This piece is the foundation of a leak test fixture: everything in the fixture stands on it, and it must return to the same place on the table after removal.

Datum: the fixture's middle (x) and the seals' axis (y, to the rear), on the table.
- Table: M8 threads at (±86, -55) and (±86, 86); 6 mm pins, 11 high, at (-86, -30) and (86, 60); the first is round, the second a diamond pin, relieved along the line between them.
- Two uprights, 12 thick and 116 deep, centred on x = ±114. In their feet: M5 threads at y = ±42 and a 6 mm pin hole at y = 0.
- A post with M6 threads at (±30, 44).
- A part seat, held by M4 at (0, -25.5) and (0, 8.5).
- A sensor, held by M3 at (30, 13.5) and (62, 13.5).
- A neighbouring base ends at y = -80.

Each upright is pushed outward with up to 563 N, 78 mm above the table. Make 20 a year.

Screws come from both sides, and no head may stand out below or get in the way above. That sets the thickness. At 16 mm, an M8 head sinks 8.5 deep and still has 7.5 mm under it. The M5 and M6 heads sink 7 from below and keep 9.

Strength is no issue. If the base alone held an upright, 563 x 70 = 39 N m would give about 7 MPa across the M8 holes.

The outline is 240 x 172 mm: flush with the uprights' outer faces, and 10 mm short of the neighbour. The table's pins are 194 mm apart on a diagonal, so small play turns the fixture very little. All 6 mm pin holes are reamed through.

It is milled from mild steel plate in two set-ups and zinc-plated. One thin spot remains: the M5 counterbores leave 1.25 mm to the side faces.

The part in build123d (millimetres):

```python
"""Fixture base."""

import math
from build123d import *

X, Y, Z, O = Vector(1, 0, 0), Vector(0, 1, 0), Vector(0, 0, 1), Vector(0, 0, 0)
CUT = Mode.SUBTRACT
SIDES = (-1, 1)
M3 = (3, 0.5)
M4 = (4, 0.7)
TAP_DRILL = {3: 2.5, 4: 3.3, 5: 4.2, 6: 5, 8: 6.8, 16: 14, 9.728: 8.8}
CLEAR = {3: 3.4, 4: 4.5, 5: 5.5, 6: 6.6, 8: 9, 10: 11}
COUNTERBORE = {3: 6.5, 4: 8, 5: 9.5, 6: 11, 8: 14}
DOWEL = 6
PART_Y = (-9, 21)
PART_FOOT = 44
FIX_W, FIX_Y, FIX_T = 240, (-70, 102), 16
FIX_SCREWS = [(s * 86, y) for s in SIDES for y in (-55, 86)]
FIX_DOWELS = [(-86, -30), (86, 60)]
UPRIGHT_T = 12
UPRIGHT_SCREW = 42
UPRIGHT_X, SEAL_Z = (FIX_W - UPRIGHT_T) / 2, 78
NEST = (96, 96, 12)
NEST_Y = PART_Y[1]
NEST_POST = (88, 22)
NEST_POST_SCREW = 30
SEAT = (46, 58, SEAL_Z - PART_FOOT - FIX_T)
SEAT_SCREW = 17
SEAT_Y = NEST_Y - 0.5 - SEAT[1] / 2
EYE_AT = (46, 13.5)
EYE_SCREW = 16


def plane(at, z=Z, x=None):
    z = Vector(z)
    return Plane(origin=at, z_dir=z, x_dir=x if x is not None else Y if abs(z.X) > 0.9 else X)


def about(size, middle=0):
    return middle - size / 2, middle + size / 2


def turned(outline, at=O, along=Z, mode=Mode.ADD):
    """Revolves an outline of (radius, length) about an axis."""
    radial = plane(at, along).x_dir
    with BuildSketch(Plane(origin=at, x_dir=radial, z_dir=radial.cross(Vector(along)))) as section:
        Polygon(*outline, align=None)
    revolve(section.sketch, Axis(at, along), mode=mode)


def point_of(d):
    """Length of a 118 degree drill point."""
    return d / 2 / math.tan(math.radians(59))


def counterbores(points, into, size, depth, seat):
    d, wide = CLEAR[size], COUNTERBORE[size]
    for at in points:
        turned([(0, 0), (wide / 2, 0), (wide / 2, seat), (d / 2, seat), (d / 2, depth), (0, depth)], at, into, CUT)


def taps(points, into, thread, depth):
    """Blind tapped holes, drilled three pitches deeper than the thread."""
    d, core, drilled = thread[0], TAP_DRILL[thread[0]], depth + 3 * thread[1]
    for at in points:
        turned([(0, 0), (d / 2, 0), (d / 2, depth), (core / 2, depth), (core / 2, drilled), (0, drilled + point_of(core))], at, into, CUT)


def on(z, points):
    return [(x, y, z) for x, y in points]


def pierce(points, d):
    """Round holes in the sketch at hand."""
    with Locations(*points):
        Circle(d / 2, mode=CUT)


def panel(x, y, r=0):
    """A rectangle between the bounds x and y in the sketch at hand."""
    with Locations((sum(x) / 2, sum(y) / 2)):
        RectangleRounded(x[1] - x[0], y[1] - y[0], r) if r else Rectangle(x[1] - x[0], y[1] - y[0])


UPRIGHT_SCREWS = [(a * UPRIGHT_X, b * UPRIGHT_SCREW) for a in SIDES for b in SIDES]
UPRIGHT_DOWELS = [(s * UPRIGHT_X, 0) for s in SIDES]
SEAT_SCREWS = [(0, SEAT_Y + s * SEAT_SCREW) for s in SIDES]
POST_SCREWS = [(s * NEST_POST_SCREW, NEST_Y + NEST[2] + NEST_POST[1] / 2) for s in SIDES]

with BuildPart() as base:
    with BuildSketch():
        panel(about(FIX_W), FIX_Y)
        pierce(FIX_DOWELS + UPRIGHT_DOWELS, DOWEL)
    extrude(amount=FIX_T)
    counterbores(on(FIX_T, FIX_SCREWS), -Z, 8, FIX_T, 8.5)
    counterbores(on(0, UPRIGHT_SCREWS), Z, 5, FIX_T, 7)
    counterbores(on(0, POST_SCREWS), Z, 6, FIX_T, 7)
    taps(on(FIX_T, SEAT_SCREWS), -Z, M4, 9)
    taps([(EYE_AT[0] + s * EYE_SCREW, EYE_AT[1], FIX_T) for s in SIDES], -Z, M3, 8)

result = base.part
```
